At 1e-8 mbar a cold cathode discharge can be slow to start. I want a part on the anode's stem that crowds the electric field at the chamber wall, so that the wall releases the first electrons.

The stem is stainless steel, at 2.8 kV, and runs along the middle of an earthed tube, 26 x 14 mm inside. It is 4.5 mm thick up to a shoulder and 4.0 mm beyond, and the part goes on from the thinner end. From 1.2 mm past the shoulder the stem is slit, and its two halves must stay free to spring.

Leave 1 mm to the tube's wide walls; the fitter sets this with a gauge. Stem and part enter together through a 22.6 x 14 mm window. They work in high vacuum, are baked at 200 °C, and carry under 0.4 mA and their own weight. Quantity: 3,000 a year.

A sharp point close to the wall does this job, and a flat piece of sheet can provide it. The part is laser-cut from 0.5 mm 304L, which welds to the stem and stands the bake. It needs no bends.

Two wings taper to 0.6 mm at the tip. The tips are 12 mm apart, which leaves 1 mm to each wide wall. The mean field there is 2.8 kV/mm. From the bare stem it would be 2.8 / (7 - 2.25) = 0.6 kV/mm. The edges are left as cut, because tumbling would round the tips that crowd the field.

A 7 mm disc joins the wings round a 4.1 mm hole. The hole slips over the 4.0 mm end with 0.05 mm all round, and the disc stops on the shoulder. At 0.5 mm thick it ends 0.7 mm short of the slit, so the weld needn't tie the springing halves together.

CAD program (build123d, mm):

```python
"""Ignition aid."""

from build123d import *

TUBE_H = 18
TUBE_WALL = 2
FIT = 0.05
STEM_JAWS = 4
AID_D, AID_T, AID_ROOT, AID_TIP, WING_GAP = 7, 0.5, 6, 0.6, 1  # the gap is set with a gauge at fitting
GAP = TUBE_H - 2 * TUBE_WALL

reach = GAP / 2 - WING_GAP
with BuildPart() as aid:
    with BuildSketch():
        Polygon((-AID_ROOT / 2, 0), (AID_ROOT / 2, 0), (AID_TIP / 2, reach), (-AID_TIP / 2, reach), align=None)
        mirror(about=Plane.XZ)
        Circle(AID_D / 2)
        Circle(STEM_JAWS / 2 + FIT, mode=Mode.SUBTRACT)
    extrude(amount=AID_T)

result = aid.part
```
